After each plant the planting shaft is halted, and it must not spring back. Design the catch that drops behind a step in a disc on this shaft.

Coordinates are in side view from the shaft's centre, forward and up. The disc has a 50 mm radius and is 8 mm thick. Its step is 4 mm deep and faces the catch along a radius 25 degrees below the forward axis. The catch pivots at (72, 28) on an 8 mm shoulder, 7 mm long. A light tension spring pulls straight down on a 4 mm pin at (92, 22) to swing the catch in.

The shaft turns clockwise when it plants, so it kicks back anticlockwise. The torque cannot exceed 78 N m, where a safety clutch slips. It lands up to twice a second, in dust and some grease. We need 300 a year.

A catch that lands twice a second needs a hard nose. I cut it from 6 mm plate of 450 HB, which is hard as delivered, so there is no heat treatment to distort it. Six millimetres also leaves 1 mm of side play on the 7 mm shoulder.

The nose ends in a flat 7 mm long. Once it has dropped in, this flat lies within about 4 degrees of the step's face. When the edge has bedded in over 4 x 6 mm, the worst kick of 78 N m / 48 mm = 1.6 kN presses with 68 MPa.

The nose sits 56 mm from the pivot, and that line is within 6 degrees of the direction of the kick. The blow therefore runs almost straight into the pivot and hardly tries to throw the catch out. A swing of about 4 degrees drops it the full 4 mm.

The tail carries the 4 mm spring pin, 20 mm forward of the pivot. Hollow flanks trim the plate between nose, pivot and tail.

The model, in build123d:

```python
"""Back stop. Keeps the halted shaft from springing back. Its corners are measured from the planting shaft."""

from math import acos, atan2, cos, degrees, dist, radians, sin
from build123d import *

def polar(p, r, angle):
    return (p[0] + r * cos(radians(angle)), p[1] + r * sin(radians(angle)))


def heading(p, q):
    return degrees(atan2(q[1] - p[1], q[0] - p[0]))


O = (0, 0)
CLUTCH_DISC_R = 50
BACK_STOP_AT, BACK_STOP_TAIL, BACK_STOP_ANGLE = (72, 28), (92, 22), -25


def outline(*circles):
    """The face inside a line drawn taut round circles (x, y, r), anticlockwise; r 0 is a corner, a negative r a hollow."""
    spans, edges = [], []
    for a, b in zip(circles, circles[1:] + circles[:1]):
        normal = heading(a, b) - degrees(acos((a[2] - b[2]) / dist(a[:2], b[:2])))
        spans.append((polar(a, a[2], normal), polar(b, b[2], normal), normal))
    for circle, (_, arrive, before), (leave, end, after) in zip(circles, spans[-1:] + spans, spans):
        sweep_angle = (after - before) % 360 if circle[2] > 0 else -((before - after) % 360)
        if dist(arrive, leave) > 1e-6:
            edges.append(Edge.make_three_point_arc(arrive, polar(circle, circle[2], before + sweep_angle / 2), leave))
        edges.append(Edge.make_line(leave, end))
    return Face(Wire(edges))


def disc(d, p=O):
    return Face(Wire.make_circle(d / 2, Plane((*p, 0))))


def pierced(face, *openings):
    """The face less round holes (x, y, d) and windows."""
    return face.cut(*(o if isinstance(o, Face) else disc(o[2], o[:2]) for o in openings)).faces()[0] if openings else face


def pad(face, z0, z1, mode=Mode.ADD, taper=0):
    """Extrudes a sketch between two heights, in the part being built."""
    extrude(Pos(Z=z0) * face, z1 - z0, dir=(0, 0, 1), mode=mode, taper=taper)


def plate(t, face, *openings):
    with BuildPart() as piece:
        pad(pierced(face, *openings), 0, t)
    return piece.part


nose = [(*polar(O, r, BACK_STOP_ANGLE), 0) for r in (CLUTCH_DISC_R, CLUTCH_DISC_R + 7)]

result = plate(6, outline(*nose, (88, 6, -9), (*BACK_STOP_TAIL, 7), (*BACK_STOP_AT, 10), (27, 6, -30)), (*BACK_STOP_AT, 8), (*BACK_STOP_TAIL, 4))
```
